This panel closes one gap in the side of a drone's round electronics hub, to keep spray and dust out. Measured from the hub's vertical axis, two blocks stand 45° apart. Each is 36 mm wide, centred on its own radial line, and ends 193 mm out. Each has an M3 thread in its side at 186 mm, at mid-height. A plate lies above and another below, 40 mm apart, and the lower one has a straight edge 166 mm from the axis across the gap. The panel carries only rotor wash, a slight air pressure from inside and the knocks of handling. It is rinsed after work. 450 are needed a year.

The panel has to span two block sides that aren't parallel and sit between two plates. One strip of 1 mm 5052-H32 does it: this alloy bends without cracking and resists farm spray. It is laser-cut and bent twice.

The flat lies 163 mm from the axis, 3 mm inside the lower plate's edge, so the plate shelters the joint. At each end the strip turns outward through 67.5° and lies against the block's side, where one 3.4 mm hole takes the screw. The flanges stop at 192 mm, 1 mm short of the block's end. An inside bend radius of 8 mm is gentle for 1 mm sheet. The hole's centre is 12 mm from the bend, so it isn't drawn out of round.

The height is 39.6 mm. That leaves 0.2 mm at each plate, so the panel never holds the plates off the blocks.

CAD program (OpenSCAD, mm):

```openscad
// Rim panel. The origin is the middle of the flat's outer face, 163 mm from the hub's axis and at mid-height; x points away from the axis, z up.

$fn = 96;

ARMS = 8;
ARM_STEP = 360 / ARMS;
LOBE_R = 192;
RIM_FLAT = 163;
RIM_T = 1;
RIM_H = 39.6;
RIM_BEND = 8;
CLEAR = 3.4;
ROOT_R = 193;
BLOCK_W = 36;
RIM_SCREW_X = -7;
SIDES = [-1, 1];

half = ARM_STEP / 2;
side = BLOCK_W / 2 + RIM_T;
turn = 90 - half;
bend_steps = 24;

function swung(x, y, angle) =
    [x * cos(angle) - y * sin(angle), x * sin(angle) + y * cos(angle)];

// The outer face of a rim panel, from one block's side to the next, before its bends are rounded.
function rim_corners() =
    let (knee = (RIM_FLAT - side * sin(half)) / cos(half))
    [for (p = [swung(LOBE_R, side, -half), swung(knee, side, -half),
               swung(knee, -side, half), swung(LOBE_R, -side, half)])
        p - [RIM_FLAT, 0]];

// The same face with its bends rounded, moved by t towards the axis.
function rim_face(t) =
    let (
        c = rim_corners(),
        r = RIM_BEND + t,
        bend_y = c[2][1] - RIM_BEND * tan(turn / 2)
    )
    concat(
        [c[0] + t * [-sin(half), -cos(half)]],
        [for (i = [0:bend_steps])
            let (a = 180 + turn * (1 - i / bend_steps))
            [RIM_BEND + r * cos(a), -bend_y + r * sin(a)]],
        [for (i = [0:bend_steps])
            let (a = 180 - turn * i / bend_steps)
            [RIM_BEND + r * cos(a), bend_y + r * sin(a)]],
        [c[3] + t * [-sin(half), cos(half)]]
    );

module rim_profile() {
    front = rim_face(0);
    back = rim_face(RIM_T);
    polygon(concat(front, [for (i = [len(back) - 1:-1:0]) back[i]]));
}

module make_rim_panel() {
    difference() {
        linear_extrude(height = RIM_H, center = true)
            rim_profile();
        for (s = SIDES)
            translate([-RIM_FLAT, 0, 0])
                rotate([0, 0, s * half])
                    translate([ROOT_R + RIM_SCREW_X, 0, 0])
                        rotate([s * 90, 0, 0])
                            cylinder(d = CLEAR, h = BLOCK_W);
    }
}

make_rim_panel();
```
